- Beam over a bathtub door. Two glass panels hang in it on rollers and slide past each other.
- Datum: the level on which the rollers run, and the door's centre plane.
- Rollers: 22 mm across, 7 mm wide, with a fully rounded tread. They run in two lines, 19 mm either side of the centre plane. Each panel has two, 775 mm apart.
- Panels are hung from below. A hanger is 18 mm wide over roller and screw head. A panel knocked straight upward must stay on.
- End supports: jambs 45 mm wide, with shoulders 1.5 mm below the datum. Above them rises a T, with a neck 24 mm wide and 6 mm high and a head 32 mm wide and 8 mm high.
- Walls 1,830 mm apart; fitters trim the length.
- Load: 68 N a roller, 200 N at worst. The middle may sink 3 mm.
- Wet room; 20,000 a year.

A long piece of one section that fitters must be able to cut calls for an extrusion. I use 6063 aluminium, sawn 1.6 mm short of the opening and anodised.

The section is an inverted channel, 76 mm high and 70 mm wide, with 1.5 mm walls. Its second moment is about 250,000 mm⁴, so four rollers at 68 N should sag it roughly 1.5 mm.

Two inward ledges carry the rollers. Each has a trough of 4 mm radius, 3.5 mm deep, in which the rounded tread centres itself. A rib above each trough leaves 3 mm of lift, less than the trough's depth, so a roller knocked straight up drops back.

The ledges stand 27.5 mm apart. That lets the 18 mm hangers in from below and is narrower than the T's 32 mm head, so the ledges slide under it and the header needs no screws. The mouth, 46 mm wide, straddles the jamb.

CAD program (CadQuery, mm):

```python
"""Header. z = 0 is its lower edge; the brief's datum, on which the rollers run, is at z = 29 (TROUGH_Z)."""

import cadquery as cq

OPENING = 1830
CUT_LENGTH = OPENING - 1.6  # cut 1/16 in short of the opening
WALL, EDGE_R = 1.5, 0.4  # of the aluminium sections, where no other thickness is named
HEADER_H, SKIRT_H, BEAD_H = 76, 25, 12
HEADER_W, BULGE_W, SKIRT_W, CREASE_W, WAIST_W, FOOT_W, MOUTH_W = 64, 70, 64, 56, 53, 60, 46  # widths
TROUGH_Y, TROUGH_Z, TROUGH_R, TROUGH_DEPTH, LEDGE_GAP, LEDGE_T = 19, 29, 4, 3.5, 27.5, 2.5  # roller ledges
FREE_LIFT, KEEPER_Y = 3, TROUGH_Y - 0.5  # a rib over each trough stops a lifted roller before it clears the lip
TYRE_D = 22


def header_outline():
    waist_z = (SKIRT_H + HEADER_H - BEAD_H) / 2
    return (
        cq.Workplane("YZ")
        .moveTo(FOOT_W / 2, 0)
        .threePointArc((BULGE_W / 2, SKIRT_H / 2), (SKIRT_W / 2, SKIRT_H))
        .lineTo(CREASE_W / 2, SKIRT_H)
        .threePointArc((WAIST_W / 2, waist_z), (CREASE_W / 2, HEADER_H - BEAD_H))
        .threePointArc((HEADER_W / 2, HEADER_H - BEAD_H / 2), (WAIST_W / 2, HEADER_H))
        .lineTo(-WAIST_W / 2, HEADER_H)
        .threePointArc((-HEADER_W / 2, HEADER_H - BEAD_H / 2), (-CREASE_W / 2, HEADER_H - BEAD_H))
        .threePointArc((-WAIST_W / 2, waist_z), (-CREASE_W / 2, SKIRT_H))
        .lineTo(-SKIRT_W / 2, SKIRT_H)
        .threePointArc((-BULGE_W / 2, SKIRT_H / 2), (-FOOT_W / 2, 0))
        .close()
    )


top, seat, keeper = TROUGH_Z + TROUGH_DEPTH, TROUGH_Z - WALL, TROUGH_Z + TYRE_D + FREE_LIFT

# hollow section, open at the foot
cavity = header_outline().offset2D(-WALL, "arc").extrude(CUT_LENGTH / 2, both=True)
mouth = cq.Workplane("XY").box(CUT_LENGTH, MOUTH_W, 4 * WALL)
header = header_outline().extrude(CUT_LENGTH / 2, both=True).cut(cavity).cut(mouth)

# roller ledge with its trough, and the keeper rib above
trough = (
    cq.Workplane("YZ")
    .center(TROUGH_Y, TROUGH_Z + TROUGH_R)
    .circle(TROUGH_R)
    .extrude(CUT_LENGTH / 2, both=True)
)
ledge = (
    cq.Workplane("YZ")
    .polyline([
        (LEDGE_GAP / 2, top),
        (LEDGE_GAP / 2, top - LEDGE_T),
        (TROUGH_Y - TROUGH_R / 2, seat),
        (TROUGH_Y + TROUGH_R / 2, seat),
        (WAIST_W / 2, top - LEDGE_T - 1),
        (WAIST_W / 2, top),
    ])
    .close()
    .extrude(CUT_LENGTH / 2, both=True)
    .cut(trough)
)
rib = (
    cq.Workplane("YZ")
    .moveTo(KEEPER_Y, keeper)
    .rect(WAIST_W / 2 - KEEPER_Y, WALL, centered=False)
    .extrude(CUT_LENGTH / 2, both=True)
)
for part in (ledge, rib):
    header = header.union(part).union(part.mirror("XZ"))

result = (
    header.edges("|X")
    .filter(lambda e: e.Center().z < keeper + 2 * WALL and abs(e.Center().y) < WAIST_W / 2 - 0.2)
    .fillet(EDGE_R)
)
```
